At the end of each drone arm this part carries the motor above the tube and a speed controller below. The datum is where the motor's upright axis crosses the tube's axis, with x outward.

The tube is 30 mm carbon. Its metal end collar finishes at x = 23 mm and has an upright M4 thread at x = 18. The motor's flat base is 96 mm across, with M4 threads at x ±8, y ±25. The controller hangs on four M3 posts at x = -26 and 17, y ±25. The motor pulls up with 105 N and twists with 4.3 N m, and its axis must stay upright. Inboard, the tube is free to x = -85. Make 400 a year for outdoor use.

One milled piece of 6061 keeps the motor's seat parallel to the tube's bore.

A split barrel with a 30.1 mm bore holds the tube and its collar over 69 mm, from x = -46 to 23. It reaches further inboard to take the rear posts and a second M4 clamp screw. The clamp's lug points down between the posts. A countersunk screw into the collar fixes the angle, so upright doesn't depend on friction.

The flange is 60 mm wide and 4.5 mm thick. Half the thrust, 52 N, acts 4 mm out from the 6 mm fillet that joins flange and barrel: 0.2 N m on 233 mm³, about 1 MPa.

The post screws and the collar screw lie under the motor's base, so their heads are sunk flush. The motor's own screws come up from below. A 40 x 22 mm window in the top saves mass.

The model, in CadQuery:

```python
"""Motor mount."""

import math
import cadquery as cq

CLEAR = {3: 3.4, 4: 4.5, 5: 5.5}
SINK_M3, SINK_M4 = 6.8, 9.0                   # ISO 10642 heads
LEAD_IN = 0.5
CLAMP_BORE = 30.1
CLAMP_D = 35
CLAMP_TIP, CLAMP_LUG, CLAMP_SCREW, CLAMP_FILLET, SLIT, SPOT_D = 26, 14, 21, 6, 1.5, 8
CLAMP_SEAT = CLAMP_LUG / 2 - 0.5
SLEEVE_HOLE = 5
MOUNT_X, MOUNT_W, MOUNT_TOP, MOUNT_FLANGE = (-46, 23), 60, 21, 4.5
MOUNT_SCREWS, MOUNT_WINDOW = (-37, 4), (-12, 40, 22, 5)
MOTOR_HOLES = [(sx * 8, sy * 25) for sx in (-1, 1) for sy in (-1, 1)]
POD_POSTS = [(x, sy * 25) for x in (-26, 17) for sy in (-1, 1)]
MOTOR_D = 100


def on_rim(edge):
    """An edge where the lug or the flange meets the barrel."""
    c = edge.Center()
    return abs(math.hypot(c.y, c.z) - CLAMP_D / 2) < 0.01 and min(abs(c.y), abs(c.z)) > 1


def clamp_screw_holes(seat=CLAMP_SEAT):
    """From the slit's middle: spot face and clearance above, thread below."""
    points = [(x, 0) for x in MOUNT_SCREWS]
    middle = cq.Workplane("XZ", origin=(0, 0, -CLAMP_SCREW))
    clearance = middle.pushPoints(points).circle(CLEAR[4] / 2).extrude(seat)
    thread = middle.pushPoints(points).circle(2).extrude(-CLAMP_LUG)
    spot = middle.workplane(offset=seat).pushPoints(points).circle(SPOT_D / 2).extrude(6)
    return clearance.union(thread).union(spot)


def bore(d, start, end):
    """A bore along x with a lead-in at both ends."""
    return (
        cq.Workplane("XY")
        .polyline([
            (start, 0),
            (start, d / 2 + LEAD_IN),
            (start + LEAD_IN, d / 2),
            (end - LEAD_IN, d / 2),
            (end, d / 2 + LEAD_IN),
            (end, 0),
        ])
        .close()
        .revolve(360, (0, 0, 0), (1, 0, 0))
    )


length = MOUNT_X[1] - MOUNT_X[0]

# barrel, lug and flange
part = (
    cq.Workplane("YZ", origin=(MOUNT_X[0], 0, 0))
    .circle(CLAMP_D / 2)
    .extrude(length)
    .moveTo(0, -CLAMP_TIP / 2)
    .rect(CLAMP_LUG, CLAMP_TIP)
    .extrude(length)
    .moveTo(0, MOUNT_TOP - MOUNT_FLANGE / 2)
    .rect(MOUNT_W, MOUNT_FLANGE)
    .extrude(length)
)
part = part.edges("|X").filter(on_rim).fillet(CLAMP_FILLET)
part = part.edges("|X").edges("<Z").fillet(1)

# bore, slit and clamp screws
slit = cq.Workplane("XY").box(2 * MOTOR_D, SLIT, CLAMP_LUG).translate((0, 0, -CLAMP_SCREW))
part = part.cut(bore(CLAMP_BORE, *MOUNT_X)).cut(slit).cut(clamp_screw_holes())

# window
window = (
    cq.Workplane("XY")
    .center(MOUNT_WINDOW[0], 0)
    .rect(MOUNT_WINDOW[1], MOUNT_WINDOW[2])
    .extrude(MOUNT_TOP)
    .edges("|Z")
    .fillet(MOUNT_WINDOW[3])
)
part = part.cut(window)

# holes in the flange
result = (
    part.faces(">Z")
    .workplane(origin=(0, 0, MOUNT_TOP))
    .pushPoints(MOTOR_HOLES)
    .hole(CLEAR[4], 2 * MOUNT_FLANGE)
    .pushPoints(POD_POSTS)
    .cskHole(CLEAR[3], SINK_M3, 90, 2 * MOUNT_FLANGE)
    .pushPoints([(MOUNT_X[1] - SLEEVE_HOLE, 0)])
    .cskHole(CLEAR[4], SINK_M4, 90, 10)
)
```
